This case bolts a geared motor to its machine and holds the gear ring and output bearings; depths run from the mounting face along the shaft's axis. The machine has four M8 threads on a 104 mm circle; an 83 mm cap flange sits 5 mm deep without touching bottom, with six M4 screws on 72 mm; two 62 mm bearings lie from 14 to 42 mm and push rearward on their outer rings; a 51 mm cup turns behind them; a 70 mm gear ring seats at 67.5 mm, with a 54 mm nose 3 mm long and twelve M3 screws on 62 mm; the motor's 73 mm pilot, 5 mm long, enters at 85 mm, with four M6 screws on 104 mm. It carries 55 N m, 1,100 N sideways 40 mm ahead of the face and 1,300 N inward, in oily factory air, within a 100 mm square; 3,000 a year.

Everything here hangs on coaxial bores inside a thick-flanged body. A356 is gravity die cast: 3,000 a year pay for a steel die, and slow filling suits a 15 mm flange beside thinner walls.

The die parts on the horizontal plane through the axis, so the sides lean 1°, and a steel core enters from each end. Only the flanges, bores and holes are machined.

The bores step from 73 to 70 and 55 mm from the rear, then open to 62 mm for the bearings. The step from 55 to 62 mm takes the inward thrust on the outer rings. The neck is 82 mm round, which leaves 10 mm of wall over the bearings. Corner notches in the 86 mm body make room at the screws and leave about 6 mm over the gear ring. Spot faces of 13.4 mm give the M8 heads a flat seat on the drafted flange. At peak torque each M8 position takes 55 / (4 × 0.052) = 264 N.

The model, in CadQuery:

```python
"""Gear case.

The mounting face lies at Z = 0 and looks to +Z, so depths from it are negative Z; Y points up.
Stations X_... are places along the shaft, which is Z here.
"""

from math import cos, hypot, radians, sin, tan
import cadquery as cq

FRAME = 90
AXIS_HEIGHT = FRAME / 2
BOLT_CIRCLE = 104                       # mounting holes and motor screws alike
LEAD_IN = 0.5
HOLE_BREAK = 0.3                        # at the mouths of the mounting holes
PITCH = {3: 0.5, 4: 0.7, 5: 0.8, 6: 1.0, 35: 1.5}
FLANGE_T, NECK_L, BODY_L, GEAR_FLANGE_T = 15, 15, 45, 10
FLANGE_R, GEAR_FLANGE_R = 6, 8
BODY_W, BODY_FLAT, BODY_NOTCH_R, BODY_EDGE_R, BODY_NOTCH_SLOPE = 86, 55, 4, 3, 3
NECK_D, RIB_W, RIB_CREST = 82, 8, 42.95
MOUNT_HOLE_D, MOUNT_SPOT_D = 8.5, 13.4  # for ISO 4762 M8 screws
CASE_DRAFT, CASE_STOCK, CASE_EDGE_STOCK, CASE_FILLET, CASE_EDGE_R, CASE_SWELL = 1, 1.5, 1, 0.8, 2.2, 0.3
X_NECK = -FLANGE_T
X_BODY = X_NECK - NECK_L
X_GEAR_FLANGE = X_BODY - BODY_L
X_JOINT = X_GEAR_FLANGE - GEAR_FLANGE_T
PILOT_D, PILOT_L = 73, 5                # H7/g6 between motor and gear
CUP_ROOM_D = 55
SPLINE_D = 70
SPLINE_T = 7.5
SPLINE_CIRCLE = 62
SPLINE_SCREWS = 12
CUP_L = 29
X_CUP = -46
X_SPLINE = X_CUP - CUP_L
OUT_BEARING = (35, 62, 14)              # 7007 C, a matched pair back to back; seats k5 and H7
X_OUT_REAR = -42
X_CAP = -5
CAP_CIRCLE = 72
CAP_SCREWS = 6
CAP_GAP = 0.5                           # under the cap's flange, so that its screws press on the outer rings
X_RECESS = X_CAP - CAP_GAP
SPIGOT_D = 83


def drawn(length):
    """How far a drafted wall moves over length."""
    return length * tan(radians(CASE_DRAFT))


def polar(radius, angle):
    return radius * cos(radians(angle)), radius * sin(radians(angle))


def spun(point, angle):
    c, s = polar(1, angle)
    return (point[0] * c - point[1] * s, point[0] * s + point[1] * c, *point[2:])


def ring_of(diameter, count, start=0):
    return [polar(diameter / 2, start + 360 * k / count) for k in range(count)]


def chamfered(outline):
    """A turned outline with its chamfers cut: (diameter, z) only."""
    points = []
    for k, (d, z, *edge) in enumerate(outline):
        if not edge:
            points.append((d, z))
            continue
        for other in (outline[k - 1], outline[(k + 1) % len(outline)]):
            share = edge[0] / hypot((other[0] - d) / 2, other[1] - z)
            points.append((d + (other[0] - d) * share, z + (other[1] - z) * share))
    return points


def turned(outline):
    """The solid of a turned outline."""
    points = [(d / 2, z) for d, z in chamfered(outline)]
    return cq.Workplane("XZ").polyline(points).close().revolve(360, (0, 0, 0), (0, 1, 0))


def rounded(corners):
    """A face through corners (x, y) or (x, y, radius)."""
    face = cq.Face.makeFromWires(cq.Wire.makePolygon([cq.Vector(c[0], c[1], 0) for c in corners], close=True))
    for radius in sorted({c[2] for c in corners if len(c) > 2}):
        spots = [cq.Vector(c[0], c[1], 0) for c in corners if c[2:] == (radius,)]
        face = face.fillet2D(radius, [v for v in face.Vertices() if any((v.Center() - s).Length < 1e-6 for s in spots)])
    return face


def notched(width, flat, slope, notch_r, edge_r):
    """Corners of a square with a notch for a screw head at each corner."""
    half, side, lean = width / 2, flat / 2, tan(radians(slope))
    root = (side + half * lean) / (1 + lean)
    quarter = [(half, side, edge_r), (root, root, notch_r), (side, half, edge_r)]
    return [spun(corner, angle) for angle in range(0, 360, 90) for corner in quarter]


def discs(points, diameter, z, length):
    return cq.Workplane("XY", origin=(0, 0, z)).pushPoints(points).circle(diameter / 2).extrude(length)


def tapped_holes(points, size, z, thread):
    """The rooms of blind tapped holes from the face at z, toward +Z if thread is positive."""
    way = 1 if thread > 0 else -1
    drilled = thread + way * 3 * PITCH[size]
    core = size - PITCH[size]
    point = 0.18 * core * way
    room = turned([(0, z), (size, z), (size, z + thread), (core, z + thread), (core, z + drilled), (0, z + drilled + point)]).val()
    return cq.Workplane("XY").pushPoints(points).eachpoint(lambda place: room.moved(place))


CORNER_HOLES = ring_of(BOLT_CIRCLE, 4, 45)
SPLINE_HOLES = ring_of(SPLINE_CIRCLE, SPLINE_SCREWS)
CAP_HOLES = ring_of(CAP_CIRCLE, CAP_SCREWS)
CASE_BORES = [(PILOT_D, X_JOINT, X_JOINT + PILOT_L + 1), (SPLINE_D, X_JOINT + PILOT_L + 1, X_SPLINE + SPLINE_T),
              (CUP_ROOM_D, X_SPLINE + SPLINE_T, X_OUT_REAR), (OUT_BEARING[1], X_OUT_REAR, X_RECESS), (SPIGOT_D + 0.2, X_RECESS, 0)]


def upper_half(corners):
    """What lies above the parting at Y = 0 of an outline that starts on +X; its two sides lean in."""
    widest = corners[0][0]
    above = [(x - drawn(y) * x / widest * (abs(x) > widest - 1e-6), y, radius) for x, y, radius in corners if y > 0]
    return [(widest, 0), *above, (-widest, 0)]


def drafted_face(z, way):
    """A face of the casting that looks toward way; it lies at z at the frame's edge and swells toward the parting."""
    return cq.Plane(origin=(0, AXIS_HEIGHT, z), xDir=(1, 0, 0), normal=(0, drawn(1), way))


BEHIND_FLANGE, BEFORE_FLANGE = drafted_face(X_NECK + CASE_SWELL, -1), drafted_face(X_GEAR_FLANGE - CASE_SWELL, 1)


def on_rim(edge, plane):
    """Whether an edge lies in plane, but not on the parting."""
    return (all(abs(plane.toLocalCoords(edge.positionAt(t)).z) < 1e-4 for t in (0, 0.5, 1))
            and edge.positionAt(0.5).y > 1e-4)


def half_slab(corners, z, face):
    """The outline through corners, extruded from z to a drafted face."""
    length = face.origin.z - z
    length += 2 if length > 0 else -2
    slab = cq.Solid.extrudeLinear(rounded(corners).translate(cq.Vector(0, 0, z)), cq.Vector(0, 0, length))
    beyond = cq.Workplane(face).rect(4 * FRAME, 4 * FRAME).extrude(FRAME)
    return cq.Workplane(obj=slab).cut(beyond)


def case_block(corners, z, face, edge_r):
    """Half a flange or body, from z to its drafted face, whose edge is rounded."""
    return half_slab(upper_half(corners), z, face).edges().filter(lambda e: on_rim(e, face)).fillet(edge_r)


def flange_outline(radius):
    high = FRAME / 2 + CASE_EDGE_STOCK
    return [(way * (high + drawn(high)), high, radius + CASE_EDGE_STOCK) for way in (1, -1)]


def case_blank():
    """The outside of the gear case as it leaves the die, which parts at Y = 0."""
    crest, rib = RIB_CREST, RIB_W / 2
    length = NECK_L + 4
    start = (0, 0, X_BODY - 2)
    side_ribs = [(crest, 0), (crest - drawn(rib), rib), (drawn(rib) - crest, rib), (-crest, 0)]
    top_rib = [(rib + drawn(crest), 0), (rib, crest), (-rib, crest), (-rib - drawn(crest), 0)]
    neck = (
        cq.Workplane("XY", origin=start).circle(NECK_D / 2).extrude(length)
        .union(cq.Workplane("XY", origin=start).polyline(side_ribs).close().extrude(length))
        .union(cq.Workplane("XY", origin=start).polyline(top_rib).close().extrude(length))
        .intersect(cq.Workplane("XY", origin=start).center(0, FRAME / 2).rect(2 * FRAME, FRAME).extrude(length))
        .edges("|Z").filter(lambda e: e.Center().y > 1).fillet(CASE_FILLET)
    )

    def at_neck(edge):
        middle = edge.positionAt(0.5)
        return on_rim(edge, BEHIND_FLANGE) and hypot(middle.x, middle.y) < crest + 0.5

    right_side = cq.Workplane("XY").box(FRAME, 2 * FRAME, 2 * FRAME, centered=(False, True, True))
    front = (
        neck.union(case_block(flange_outline(FLANGE_R), CASE_STOCK, BEHIND_FLANGE, CASE_EDGE_R))
        .edges().filter(at_neck).fillet(CASE_FILLET)
        .intersect(right_side)
        .mirror("YZ", union=True)
    )

    def at_body(edge):
        middle = edge.positionAt(0.5)
        x, y = abs(middle.x), middle.y
        return on_rim(edge, BEFORE_FLANGE) and max(x, y) < crest + 0.1 and x + y < crest + BODY_FLAT / 2

    outline = notched(BODY_W, BODY_FLAT, BODY_NOTCH_SLOPE, BODY_NOTCH_R, BODY_EDGE_R)
    return (
        case_block(outline, X_GEAR_FLANGE - 2, drafted_face(X_BODY - CASE_SWELL, 1), CASE_FILLET)
        .union(case_block(flange_outline(GEAR_FLANGE_R), X_JOINT - CASE_STOCK, BEFORE_FLANGE, CASE_EDGE_R))
        .edges().filter(at_body).fillet(CASE_FILLET)
        .union(front)
        .mirror("XZ", union=True)
    )


def milled_flange(radius, z, face):
    """A flange from its faced side at z to its cast face, milled square and chamfered on both sides."""
    half = FRAME / 2
    faced = cq.Plane(origin=(0, 0, z), xDir=(1, 0, 0), normal=(0, 0, 1))
    return (
        half_slab([(half, 0), (half, half, radius), (-half, half, radius), (-half, 0)], z, face)
        .edges().filter(lambda e: on_rim(e, face) or on_rim(e, faced)).chamfer(LEAD_IN)
        .mirror("XZ", union=True)
    )


(pilot, _, pilot_end), (spline, _, spline_end), (room, _, room_end), (seat, _, seat_end), (recess, _, _) = CASE_BORES

# Both flanges are machined; what lies between them stays as cast.
machined = (
    cq.Workplane("XY").rect(FRAME - 2, FRAME - 2).extrude(X_JOINT)
    .edges("|Z").fillet(GEAR_FLANGE_R)
    .union(milled_flange(FLANGE_R, 0, BEHIND_FLANGE))
    .union(milled_flange(GEAR_FLANGE_R, X_JOINT, BEFORE_FLANGE))
)
bore = turned([(0, X_JOINT), (pilot + 2, X_JOINT), (pilot, X_JOINT + 1), (pilot, pilot_end), (spline, pilot_end, LEAD_IN),
               (spline, spline_end), (room, spline_end), (room, room_end), (seat, room_end), (seat, seat_end, 1),
               (recess, seat_end), (recess, -LEAD_IN), (recess + 2 * LEAD_IN, 0), (0, 0)])

result = (
    case_blank()
    .intersect(machined)
    .cut(bore)
    .cut(discs(CORNER_HOLES, MOUNT_HOLE_D, 0, -FLANGE_T - 1))
    .cut(discs(CORNER_HOLES, MOUNT_SPOT_D, X_NECK + CASE_SWELL, -2))
    .edges("%CIRCLE").filter(lambda e: abs(2 * e.radius() - MOUNT_HOLE_D) < 1e-4).chamfer(HOLE_BREAK)
    .cut(discs(CORNER_HOLES, 6, X_JOINT, GEAR_FLANGE_T + 1))
    .cut(tapped_holes(SPLINE_HOLES, 3, X_SPLINE + SPLINE_T, 8))
    .cut(tapped_holes(CAP_HOLES, 4, X_RECESS, -10))
)
```
